Design the plate that closes the back of a robot joint's motor. It holds the rotor's rear bearing, a brake solenoid, an encoder reader and the pillars of a circuit board.

Datum: the ledge in the motor's carrier on which it sits, z = 0, Z away from the motor; angles about the axis.
- Carrier: bore 86 mm, 8.6 mm deep, with three holes for countersunk M3 screws through its wall at z = 4.3, at 0°, 120° and 240°.
- Bearing 25 × 37 × 7 at z = 0 to 7. Its outer ring slides, pushed toward the motor by a wave washer, 60 N at 0.6 mm height.
- Solenoid: thread M10 × 1, body 16 mm, shoulder at z = 8.6, 29.5 mm out at 180°. Its pin takes up to 120 N sideways.
- Reader: foot at z = 9.6, 15 mm wide and 7 mm deep radially, centre 21.9 mm out at 270°, two M2 screws 10 mm apart.
- Four M3 pillars from z = 8.6, 37 mm out at 45°, 135°, 225°, 315°.
- An encoder disc, 36 mm across, spins from z = 9.2.

Yearly need: 4,500.

The bearing seat must be true to the outside diameter, so the plate is turned from 6061 and then drilled. Its rim is 85.92 mm across, a close fit in the 86 mm bore.

It is 8.6 mm thick, flush with the carrier. The bearing's seat is 7.6 mm deep: 7 mm for the bearing and 0.6 mm for the wave washer. A 1 mm lip behind takes the washer's 60 N, and its 33 mm opening lets the rotor through.

The reader stands 1 mm higher than the solenoid and pillars. A turned land from radius 19 to 27 mm lifts it, and leaves 1 mm beside the spinning disc. The solenoid would catch the land, so its seat is spot-faced 17 mm wide down to the plate.

The solenoid's thread runs through the full 8.6 mm, which supports it against the pin's side load. Three M3 threads in the rim take the carrier's screws from outside, so no screw heads use space on the back.

The part in build123d (millimetres):

```python
"""Large brake plate. The carrier's ledge, z = 0 in the brief, lies at z = 35 here."""

import math
from types import SimpleNamespace
from build123d import *

FIT = 0.02  # off the radius of a pilot
PLATE_FIT = 0.04
PITCH = {2: 0.4, 2.5: 0.45, 3: 0.5, 4: 0.7, 5: 0.8, 6: 1, 8: 1.25}


def two_sizes(**rows):
    return [SimpleNamespace(**{name: pair[k] for name, pair in rows.items()}) for k in (0, 1)]


LARGE, SMALL = two_sizes(
    name=("Large", "Small"),
    r=(58, 38), wall=(4, 3), blend=(4, 3),
    end=(-63, -49), face=(-65.5, -51.5),  # the housing's end, the output face
    nose_r=(55.8, 36.3),  # the housing's end under the seam band
    crease=(-47, -35), crease_slope=(14, 10), crease_step=(0.7, 0.6),
    rim=(45, 31.5), rim_slope=(13, 11),
    branch=(75, 51), branch_r=(56, 36),
    top=(80, 60), cap_r=(56, 36.4), cap_wall=(2.4, 1.6), cap_roof=(3.4, 2), cap_edge=(3, 3), bead=(3.5, 2.5), crown=(0, 1.5),
    cap_angles=((45, 135, 225, 315), (60, 180, 300)), cap_pocket=(3.2, 4.5), pocket_d=(8.6, 6),
    dowel=(4, 3), dowel_length=(16, 12),
    # module face: pilot and screw ring
    bolt_r=(50, 31.5), bolts=(12, 6), bolt=(4, 3), bolt_depth=(8.5, 7), bolt_phase=(22.5, 42.5),
    pilot_r=(44, 26), pilot=(7, 6), branch_flange=(12, 9.5),
    # shelf that carries the drive, and bosses for the cap's posts
    shelf=(-34.5, -30), shelf_t=(8, 6), skirt_r=(54.4, 35.2), boss=(34, 23.5), boss_r=(3.7, 3.2), post=(40, 30), post_screw=(3, 2.5),
    # output flange and cable tube
    flange_r=(54, 34.8), flange_t=(5, 4), well_r=(30, 17), hub_bolt_r=(23.5, 10.5), hub_bolts=(8, 6), hub_bolt=(5, 3),
    tube_r=(9.5, 5.5), tube_bore=(8, 4.25), tube_collar=(12, 7.5),
    # crossed roller bearing, which the gear's maker supplies with it; it may be tilted by a third of its static moment rating
    seat=(-59.5, -47.5), cup=(-41, -35), race_r=(32, 16.5), roller_d=(5, 3), row=(-47.5, -39), tilt=(220, 41), bearing_r=(45, 26.5), tie_head=(-53, -43), tie_length=(50, 40),
    # strain wave gear
    gear=(25, 14), pitch_r=(31.75, 17.8), spline_r=(44, 25), spline_w=(10, 6), tie_r=(40, 22), o_ring=(70, 38), cord=(1, 0.6),
    cup_boss_r=(20, 11.5), cup_boss=(5, 3), cup_bolt_r=(15, 8.5), cam_hub_r=(17, 11), cam_hub=(6, 5), cam_bore=(12, 7.25), cam_flat=(11.4, 6.85), cam_neck_r=(14, 8.5),
    case_r=(46, 28), case_bore=(32.75, 18.5), lug_r=(53.9, 34.7), scallop_at=(53, 40),
    # motor
    floor=(-9, -11), stator_r=(42.5, 25), gap_r=(31.5, 17.5), rotor_bore=(25.5, 13), stack=(6.5, 3), stack_l=(18, 8), overhang=(1, 2), winding=(5.5, 4), lead_d=(2, 1.4), motor_amps=(9.4, 1.6),
    ball_bearing=("6805", "6802"), journal_r=(12.5, 7.5), ball_r=(18.5, 12), ball_w=(7, 5), shaft_bore=(10, 6),
    front_bearing=(-4.5, -7), seal_r=(17.5, 11.5), seal_w=(4, 3), retainer_r=(21.5, 15),
    # pin brake
    brake=(27, 16), brake_t=(2, 1.5), brake_bore=(21, 14.5), brake_r=(27, 17.5), tooth_r=(32, 22), clutch_r=(17.5, 11.5), clutch_screw=(8, 5),
    spring_t=(1.7, 0.5), spring_strip=(0.5, 0.25), spring_turns=(2, 1), spring_waves=(3, 4), spring_free=(5.2, 2.2), spring_force=(245, 34), spring_shim=(0.3, 0),
    plate=(35, 21.6), plate_t=(8.6, 6.6), pin_at=(29.5, 20), pin_d=(4, 3), coil_d=(16, 12), coil_l=(20, 16), coil_thread=(10, 8),
    # encoders and drive board
    ring_r=(18, 12), steady_bore=(9, 5), steady_r=(12, 7.5), steady_w=(4, 3),
    board_r=(45, 27.5), board_post_r=(37, 21.5), board_post=(12, 10), bundle_r=(3.2, 2.1), leg_bow=(2.5, 0.5), mount_z=(32.3, 18), mount_angle=(15, 0),
    inner_socket=((37.5, 272, 178), (14, 0)), outer_socket=((22.5, 12), (21, 0)), motor_socket=((14, 90, 180), (17.5, 90)),  # radius, angle, turn
    brake_socket=((14.5, 180), (12, 251, 19)), encoder_socket=((38, 301.5, 58.5), (18.5, 270)),
    # ratings at the joint: the gear's limits for average and for repeated peak torque, and degrees a second
    rated=(133, 13.5), peak=(207, 34), speed=(150, 180),
)
FLOOR_T = 9
WASHER_T = 0.6
RING_W = 3
BOARD_T = 1.6
CUP_PILOT = 1.5
LINING_T = 0.5
PLATE_SCREW_ANGLES = (0, 120, 240)
BOARD_ANGLES = (45, 135, 225, 315)
READER, READER_SCREWS, READER_GAP = (15, 7, 8), 10, 0.4
for m in (LARGE, SMALL):
    m.flange_rim, m.flange_top = m.face + m.flange_t, m.seat + 1
    m.spline = m.floor - m.spline_w
    m.dog_z = m.spline - m.cam_hub / 2
    m.roller = m.roller_d / math.sqrt(2)
    m.cup_seat, m.floor_top, m.retainer = m.cup - CUP_PILOT, m.floor + FLOOR_T, m.front_bearing + m.ball_w
    m.spring_seat = m.brake + m.brake_t + LINING_T
    m.clutch = m.spring_seat + m.spring_shim + m.spring_t
    m.plate_r, m.plate_top = m.stator_r + 0.5, m.plate + m.plate_t
    m.steady = m.plate_top + 1
    m.tail, m.tube_end = m.steady - 0.4, m.steady + m.steady_w + 1 + RING_W
    m.tie_post = -m.bundle_r - 1.8
    m.board = m.plate_top + m.board_post
    m.board_top = m.board + BOARD_T
    m.reader_y, m.reader_z = -(m.ring_r + READER_GAP + READER[1] / 2), m.tube_end - READER[2]  # its top is level with the output ring's in both sizes
    m.reader_land = round(m.reader_z - m.plate_top, 3)
    m.lead_r = (m.stator_r + m.case_r) / 2 - 0.2
    m.lead_z = m.stack + m.stack_l + m.winding / 2
    m.dowel_floor, m.slot_w, m.slot_depth = m.branch_r - 2 - m.dowel_length, m.dowel + FIT, m.pilot - 1
    m.boss_bore = m.case_r + 0.5
    m.scallop_r = m.scallop_at - m.case_r - 0.1


def polar(r, degrees):
    return r * math.cos(math.radians(degrees)), r * math.sin(math.radians(degrees))


def on_top(points, z):
    return [Pos(x, y, z) for x, y in points]


def radial(r, degrees, z):
    """On a round face, with Z pointing out of it."""
    return Rot(0, 0, degrees) * Pos(r, 0, z) * Rot(0, 90, 0)


def section(*corners):
    """Half section about Z through (r, z) corners; a third number chamfers the corner."""
    points = []
    for k, corner in enumerate(corners):
        here = Vector(corner[:2])
        sides = (corners[k - 1], corners[(k + 1) % len(corners)])
        points += [here + (Vector(side[:2]) - here).normalized() * corner[2] for side in sides] if len(corner) > 2 else [here]
    with BuildSketch(Plane.XZ, mode=Mode.PRIVATE) as sketch:
        with BuildLine():
            Polyline(*points, close=True)
        make_face()
    return sketch.sketch


def ring_section(inner, outer, low, high):
    return section((inner, low), (outer, low), (outer, high), (inner, high))


def drill(places, d, depth):
    add([place * Solid.make_cylinder(d / 2, depth, Plane.XY.offset(-depth)) for place in places], mode=Mode.SUBTRACT)


def clear_above(places, d, height):
    drill([place * Pos(0, 0, height) for place in places], d, height)


def tap(places, size, depth):
    """Blind thread, drilled two pitches deeper."""
    drill([place * Pos(0, 0, 0.5) for place in places], size, depth + 0.5)
    drill(places, size - PITCH[size], depth + 2 * PITCH[size])


def board_posts(m):
    return [polar(m.board_post_r, angle) for angle in BOARD_ANGLES]


def reader_screws(m):
    return [(side * READER_SCREWS / 2, m.reader_y) for side in (-1, 1)]


m = LARGE

outer, pocket, lip = m.plate_r - PLATE_FIT, m.plate + m.ball_w + WASHER_T, m.ball_r - 2
with BuildPart() as plate:
    revolve(section((m.ball_r, m.plate, 0.3), (outer, m.plate), (outer, m.plate_top, 0.3), (lip, m.plate_top), (lip, pocket), (m.ball_r, pocket)), Axis.Z)
    coil = on_top([(-m.pin_at, 0)], m.plate_top)
    if m.reader_land:  # lifts the reader to its tracks; the solenoid's seat is spot-faced through it
        revolve(ring_section(m.ring_r + 1, m.ring_r + READER[1] + 2, m.plate_top, m.reader_z), Axis.Z)
        clear_above(coil, m.coil_d + 1, m.reader_land)
    drill(coil, m.coil_thread, m.plate_t)
    drill(on_top(board_posts(m), m.plate_top), m.post_screw, m.plate_t)
    drill(on_top(reader_screws(m), m.reader_z), 2, m.reader_z - m.plate)
    tap([radial(outer, angle, m.plate + m.plate_t / 2) for angle in PLATE_SCREW_ANGLES], 3, 4.5)

result = plate.part
```
